- Job: keeps the two side rails of a floor scrubber's frame from twisting under the wheel loads.
- Datum: floor and centre line. The steel rails' inner faces stand at y ±200 and reach down to z 68. A steel top plate lies above, underside at z 272.2.
- Load: 2,600 N up on each wheel at a sill, 74 mm outside the middle of its rail.
- A lift's arms pass through, 84 mm wide over their bushes, moving between z 100 and 220. The lift is fitted from below in one piece.
- A water hose passes at y 150, z 250, and brake wires at y ±70, z 250, each in a bought grommet for a 26 mm hole.
- Splashed with detergent. 200 a year.

Each wheel twists its rail with 2,600 N × 74 mm = 192 N m, and the two moments meet in this plate. It stands upright between the rails, so it takes them in its own plane.

The lift goes in from below, so the opening has to run out at the foot. It is 108 mm wide, flares out below z 150, and reaches up to z 238. That leaves a bridge 34 mm high over the arms, the weakest section. At 4.76 mm thick, the bridge alone would see 192,000 / 930 = 206 MPa, under the 235 MPa yield of S235. Its top edge is welded to the top plate, which works as a flange and brings the stress down.

The plate is laser-cut flat, with its three 26 mm holes, welded on three sides and powder coated with the frame. The opening's inner corners are R 10. Beside it the plate reaches down to z 85, for long welds on the rails.

The model, in FreeCAD:

```python
"""Cross plate."""

import FreeCAD as App
import Part
from FreeCAD import Vector

PLATE = 4.76
FORE = Vector(-1, 0, 0)

CHASSIS_Z = 277
UNDER_Z = CHASSIS_Z - PLATE
RAIL_Y = 200
CROSS_X = 658
RELEASE_Y = 70
RELEASE_Z = 250
WATER_Z = 299
STRAINER_Y = 150
FEED_Z = UNDER_Z - WATER_Z + CHASSIS_Z
LEAD_D = 26
CROSS_LEADS = [Vector(CROSS_X, y, z) for y, z in [(STRAINER_Y, FEED_Z), (-RELEASE_Y, RELEASE_Z), (RELEASE_Y, RELEASE_Z)]]  # the feed hose and the brakes' release wires


def lengthwise(corners, x0, x1):
    """An outline in y, z, carried along the robot."""
    points = [Vector(x0, y, z) for y, z in corners]
    return Part.Face(Part.makePolygon(points + points[:1])).extrude(Vector(x1 - x0, 0, 0))


plate = lengthwise([(-RAIL_Y, 85), (-120, 85), (-54, 150), (-54, 238), (54, 238), (54, 150), (120, 85), (RAIL_Y, 85), (RAIL_Y, UNDER_Z), (-RAIL_Y, UNDER_Z)], CROSS_X, CROSS_X + PLATE)

# round the corners of the opening, but not the plate's outer corners
corner_edges = [e for e in plate.Edges if e.BoundBox.XLength > PLATE / 2 and abs(e.CenterOfMass.y) < RAIL_Y - 1]
plate = plate.makeFillet(10, corner_edges)

plate = plate.cut([Part.makeCylinder(LEAD_D / 2, PLATE, place, -FORE) for place in CROSS_LEADS])

result = plate
Part.show(result)
```
